Robot clock's neck, 30,000 a year, indoors, visible. Datum: neck axis, z from the table, front −y.

- Below: a flange Ø50.4 at z 48, centring rim Ø46, 2.6 mm screws at x ±28.5.
- Bush: bore 50.45 at z 62.5, narrowing to 50.34 at z 67.6; its underside limits the neck's lift to 0.5.
- Above: a cross tilts ±15° on 3 mm pins along y at z 131; its end faces are at y −14.85 and 11.85. Its toothed sector dips into the tube.
- Inside: a gearbox plate, 33 wide, from y −12.5 to −14.5, reaching z 114; its narrower head passes up and screws on at z 119.5. The gearbox behind it reaches back to y 6 and up through the roof to z 116.6, within 14.4 mm either side of the axis.
- Two leads with 10 mm plugs pass upward at y 19.4.
- The head's collar lands on the neck at z 92 to 93, 24.7 mm from the axis.

A slap puts 40 N down on the front pin and 60 N on the rear, or 64 N outward along the pins.

I make tube, roof and yoke in one ABS moulding, so no joint lies in the slap's path. The tube is 50.4 mm at its foot and tapers by 0.6° a side. This is draft for the core, fits the bush and meets the collar at the right radius. Wall and roof are 2 mm.

Two ears rise 19 mm from the roof, 3.3 mm thick in front and 4.4 behind, with 3.12 mm bores. The outward push governs them. Above the front gussets, 64 N × 6 mm on a section of 17 × 3.1 mm gives 14 MPa. Below that, 1.8 mm gussets over the roof and webs under it lead the load into the tube's wall; the flat roof alone would bend.

Screw bosses at x ±28.5 end at z 62, so they also stop the neck under its bush. Rails inside hold the gearbox plate. The slot for the leads is 10.4 × 4 mm, with chamfered edges that let them slide.

The part in FreeCAD (millimetres):

```python
"""Neck tube."""

import FreeCAD as App
import Part
from FreeCAD import Vector
from math import radians, sqrt, tan

X, Y, Z = Vector(1, 0, 0), Vector(0, 1, 0), Vector(0, 0, 1)
SIDES = (-1, 1)
WALL = 2
FINE_DRAFT = 0.6
FINE_PLAY = 0.12
BOSS = 5.2
PILOT = 2.05
CLEAR = 2.8
SINK = 5.4
NECK_D, NECK_Z, NECK_TOP = 50.4, 48, 116
BUSH_Z = 62.5
NECK_FLOAT = 0.5  # how far the neck lifts until it meets its bush
NECK_EAR_X = 28.5
PLATE_Y = -12.5
PLATE_TONGUE = 14.75
YOKE_Y, YOKE_T, YOKE_FOOT, YOKE_SHOULDER, YOKE_TOP = (-15, 12), (3.3, 4.4), 10, (8, 12), 21  # front and rear ear
GUSSET_X, GUSSET_H, GUSSET_T, GUSSET_DROP = ((3.7, 7), (7,)), (9, 12), 1.8, 22
PLATE_SCREW_Z, PLATE_SEAT = 119.5, 2.4
HARNESS_Y = 19.4
HARNESS_SLOT = (10.4, 4)
HEAD_AT = Vector(0, 2, 131)
PIN_D = 3


def slope(angle):
    return tan(radians(angle))


def post(at, d, length, way=Z, draft=0):
    """A round post or hole from `at` along `way`, narrowing by its draft."""
    if draft:
        return Part.makeCone(d / 2, d / 2 - length * slope(draft), length, at, way)
    return Part.makeCylinder(d / 2, length, at, way)


def pilot(at, depth, way=Z, d=PILOT):
    """The cored hole for a tapping screw, d across in the middle of its thread."""
    return post(at, d + 0.08, depth, way, FINE_DRAFT)


def block(x, y, z, way=Z, draft=FINE_DRAFT):
    """A block between the limits x, y and z, narrowing up or down toward `way` by its draft."""
    (x0, x1), (y0, y1), (z0, z1) = sorted(x), sorted(y), sorted(z)
    inset = (z1 - z0) * slope(draft)
    wires = []
    for height, i in ((z0, 0 if way.z > 0 else inset), (z1, inset if way.z > 0 else 0)):
        corners = [(x0 + i, y0 + i), (x1 - i, y0 + i), (x1 - i, y1 - i), (x0 + i, y1 - i), (x0 + i, y0 + i)]
        wires.append(Part.makePolygon([Vector(px, py, height) for px, py in corners]))
    return Part.makeLoft(wires, True, True)


def prism(points, way):
    """A polygon, drawn along `way`."""
    return Part.Face(Part.makePolygon(points + points[:1])).extrude(way)


def mirrored(half):
    """A whole outline from its right half."""
    return half + [(-x, y) for x, y in half[::-1]]


def neck_diameter(z):
    return NECK_D - 2 * (z - NECK_Z) * slope(FINE_DRAFT)


def neck_room():
    return post(Vector(0, 0, NECK_Z), NECK_D - 2 * WALL, NECK_TOP - WALL - NECK_Z, Z, FINE_DRAFT)


def yoke_bores():
    """The pin of each side core: the tilt pins' bores, then the sunk hole for the tilt plate's screw."""
    bores = [post(Vector(0, y - s, HEAD_AT.z), PIN_D + FINE_PLAY, 60, Y * s) for s, y in zip(SIDES, YOKE_Y)]
    screw = post(Vector(0, YOKE_Y[0] + 1, PLATE_SCREW_Z), CLEAR, 5, Y * -1)
    sink = post(Vector(0, YOKE_Y[0] - PLATE_SEAT, PLATE_SCREW_Z), SINK - 0.2, 60, Y * -1)
    return bores + [screw.fuse(sink)]


def rounded_rectangle(length, width, radius, at):
    arcs = []
    for sx, sy, start in ((1, 1, 0), (-1, 1, 90), (-1, -1, 180), (1, -1, 270)):
        centre = at + Vector(sx * (length / 2 - radius), sy * (width / 2 - radius), 0)
        arcs.append(Part.makeCircle(radius, centre, Z, start, start + 90))
    edges = []
    for arc, following in zip(arcs, arcs[1:] + arcs[:1]):
        edges += [arc, Part.makeLine(arc.Vertexes[-1].Point, following.Vertexes[0].Point)]
    return Part.Wire(edges)


def harness_slot():
    """Both edges are chamfered, so that the leads slide."""
    sections = []
    for z, grow in ((-WALL - 0.1, 1), (-WALL + 0.4, 0), (-0.4, 0), (0.1, 1)):
        at = Vector(0, HARNESS_Y, NECK_TOP + z)
        sections.append(rounded_rectangle(HARNESS_SLOT[0] + grow, HARNESS_SLOT[1] + grow, 1.2 + grow / 2, at))
    return Part.makeLoft(sections, True, True)


roof = NECK_TOP - WALL
neck = post(Vector(0, 0, NECK_Z), NECK_D, NECK_TOP - NECK_Z, Z, FINE_DRAFT)
neck = neck.makeFillet(2, [max(neck.Edges, key=lambda e: e.CenterOfMass.z)])
# bosses for the turn shaft; their tops keep the neck under its bush
for s in SIDES:
    foot = Vector(s * NECK_EAR_X, 0, NECK_Z)
    boss = post(foot, BOSS + 0.3, BUSH_Z - NECK_FLOAT - NECK_Z, Z, FINE_DRAFT)
    rib = block((s * (NECK_D / 2 - 1), s * NECK_EAR_X), (-1, 1), (NECK_Z, BUSH_Z - NECK_FLOAT))
    neck = neck.multiFuse([boss, rib]).removeSplitter()
    neck = neck.cut(pilot(foot, BUSH_Z - NECK_FLOAT - NECK_Z - 1.5))
neck = neck.cut(neck_room())
# the two ears of the gimbal's yoke
for s, y, t, places, height in zip(SIDES, YOKE_Y, YOKE_T, GUSSET_X, GUSSET_H):
    outline = [(0, YOKE_TOP)] + mirrored([YOKE_SHOULDER, (YOKE_FOOT, 0)])
    ear = prism([Vector(x, y - s, NECK_TOP + z) for x, z in outline], Y * (s * (t + 2)))
    ear = ear.makeFillet(4, [max(ear.Edges, key=lambda e: e.CenterOfMass.z)])
    parts = [ear.common(block((-20, 20), (y, y + s * t), (NECK_TOP, NECK_TOP + YOKE_TOP)))]
    # gussets over the roof and webs under it lead a slap from each ear into the tube's wall
    for x in [side * x for x in places for side in SIDES]:
        wall, span = s * sqrt((neck_diameter(roof) / 2 - 1) ** 2 - x**2), (x - GUSSET_T / 2, x + GUSSET_T / 2)
        gusset = [(y + s, roof), (wall - s, roof), (wall - s * 1.1, NECK_TOP + 1), (y + s * (t - 0.2), NECK_TOP + height), (y + s, NECK_TOP + height)]
        web = [(y + s * 0.7, roof + 1), (wall, roof + 1), (wall, roof - GUSSET_DROP), (y + s * 0.8, roof - 4)]
        gusset = prism([Vector(-20, py, pz) for py, pz in gusset], X * 40)
        web = prism([Vector(-20, py, pz) for py, pz in web], X * 40)
        parts.append(gusset.common(block(span, (-30, 30), (NECK_TOP - 1.5, HEAD_AT.z))))
        parts.append(web.common(block(span, (-30, 30), (roof - GUSSET_DROP, roof + 1), Z * -1)))
    neck = neck.multiFuse(parts).removeSplitter()
neck = neck.cut(yoke_bores())
# rails for the tilt plate, and openings for gearbox, sector and harness
rails = [block((s * 15.2, s * 20), (PLATE_Y + 0.1, PLATE_Y + 1.7), (roof - 10, roof + 0.5), Z * -1) for s in SIDES]
neck = neck.multiFuse(rails).removeSplitter()
opening = mirrored([(PLATE_TONGUE + 0.05, YOKE_Y[0]), (PLATE_TONGUE + 0.05, 6.5), (17.5, 6.5), (17.5, YOKE_Y[1])])
neck = neck.cut(prism([Vector(x, y, roof) for x, y in opening], Z * WALL))
neck = neck.cut(harness_slot())

result = neck.removeSplitter()
Part.show(result)
```
